- Couples a toothed belt to the plate carrier of a dispenser, which it pulls to and fro over 152.5 mm.
- Datum: top of the carrier's arm, over the middle of its guide block; y points to the belt.
- Carrier: two M3 screws go down through the arm into the guide block at y = 10, 15 mm apart along the travel. The arm ends at y = 16.5.
- Belt: 6 mm wide, standing on edge, its middle 11 mm below the datum and its smooth back at y = 20.9. A bought clamp plate, 10 x 19 x 3 mm, grips it from the toothed side with two M3 screws, 5 mm above and below the belt's middle.
- The deck lies 22 mm below the datum.
- At one end of the travel, a pulley with 16 mm flanges has its axis 17 mm along and at y = 28.
- Belt pull: at most 15.7 N.
- 500 a year.

The belt runs beside the carrier's arm and below its top, so the link is an angle: one leg lies on the arm, the other hangs behind the belt. I laser-cut it from 1.9 mm DC01, bend it once and zinc-plate it.

The hanging leg reaches 21 mm down. That backs the whole clamp plate and leaves 1 mm over the deck. Both legs are 24 mm wide, and the corner passes the pulley's flange with 0.7 mm to spare.

The belt lies 12 mm below the middle of the top leg and twists it. Across the two screw holes, 17.2 mm of width remains: 15.7 x 12/(17.2 x 1.9²/3) = 9 MPa, which is little for steel.

A thread cut in 1.9 mm sheet would have fewer than four turns, so the clamp's holes are 4.2 mm, for pressed M3 nuts. The nuts' 1.5 mm heads face the arm and clear it by 1 mm. The upper hole stops only 2 mm short of the bend, so I drill both after bending.

CAD program (CadQuery, mm):

```python
"""Belt bracket."""

import cadquery as cq

STRIP = 1.9
CLINCH_HOLE = 4.2
NEST = (83, 68.5, 87)
POST_H = 5
ARM_W = 24
BLOCK_HOLES = [(x, y) for y in (-10, 10) for x in (-7.5, 7.5)]
X_BLOCK = (123, 166)
BELT_Y = 194
BELT_Z = 81
BELT_T = 1.4
PULLEY_R = 5.7
CLAMP_Y = BELT_Y - PULLEY_R - BELT_T
CLAMP_HOLES = (-5, 5)

t, leg, low = STRIP, CLAMP_Y - X_BLOCK[1], BELT_Z - NEST[2] - POST_H

# The section of sheet of thickness t, folded with an inside radius of t
bracket = (
    cq.Workplane("YZ")
    .moveTo(5, t)
    .lineTo(leg - 2 * t, t)
    .tangentArcPoint((leg, -t), relative=False)
    .lineTo(leg, low - 10)
    .lineTo(leg - t, low - 10)
    .lineTo(leg - t, -t)
    .tangentArcPoint((leg - 2 * t, 0), relative=False)
    .lineTo(5, 0)
    .close()
    .extrude(ARM_W / 2, both=True)
)

block_holes = (
    cq.Workplane("XY")
    .pushPoints(BLOCK_HOLES[2:])
    .circle(3.4 / 2)
    .extrude(t)
)
clamp_holes = (
    cq.Workplane("XZ", origin=(0, leg, 0))
    .pushPoints([(0, low + z) for z in CLAMP_HOLES])
    .circle(CLINCH_HOLE / 2)
    .extrude(t)
)

result = bracket.cut(block_holes).cut(clamp_holes)
```
